Beneath an insulating rail, 295.3 x 19 x 4.8 mm, that carries live heat sinks above an earthed panel, this part has to seal four live screw heads, sunk 0.3 mm into the rail's underside at ±19.05 and ±133.35 mm from its middle. At ±101.6 mm it must also retain two mounting inserts, whose 8.9 mm heads lie flush in the rail and whose 6 mm pilots stand 2.4 mm out to bear on the panel; each may be pulled toward the panel with 60 N. The live feet above stop 1.6 mm short of the rail's ends and 3.15 mm short of its sides, and the path along the surface from them to the panel must be at least 9.5 mm, at up to 65 °C. The yearly need is 600.

Once this strip is on, nothing under it needs reaching, so it can be bonded over its whole face with epoxy. That seals the live heads and stops them backing out. I make it of phenolic laminate, which insulates, takes the warmth and bonds well when sanded.

The pilots must touch the panel, so the thickness is 2.4 mm, flush with them. The outline is where I have a choice. Flush with the rail, the surface path at the ends would be 1.6 + 4.8 + 2.4 = 8.8 mm, which is too short. Setting the edge in by 1.5 mm all round adds a step and makes it 10.3 mm, so the strip is 292.3 x 16 mm.

Two 6.4 mm holes pass the pilots but not the heads. The ring left under each head is about 30 mm², so 60 N presses on it with 2 MPa. There are no holes at the screws. The corners are rounded to 2 mm on the router.

The model, in CadQuery:

```python
"""Rail cover."""

import cadquery as cq

INCH = 25.4
SINK_L = 139.7
SINK_GAP = 12.7
RAIL_OVERHANG, COVER_SETBACK = 1.6, 1.5
RAIL_L = 2 * (SINK_L + RAIL_OVERHANG) + SINK_GAP
RAIL_W = 19
RAIL_R = 2
COVER_L, COVER_W, COVER_T = RAIL_L - 2 * COVER_SETBACK, RAIL_W - 2 * COVER_SETBACK, 2.4
MOUNT_SPAN = 8 * INCH
MOUNT_HOLE = 6.4
SIDES = (-1, 1)
MOUNT_HOLES = [(side * MOUNT_SPAN / 2, 0) for side in SIDES]

cover = (
    cq.Workplane("XY")
    .rect(COVER_L, COVER_W)
    .extrude(COVER_T)
    .edges("|Z")
    .fillet(RAIL_R)
    .faces(">Z")
    .workplane(origin=(0, 0, COVER_T))
    .pushPoints(MOUNT_HOLES)
    .hole(MOUNT_HOLE)
)

result = cover
```
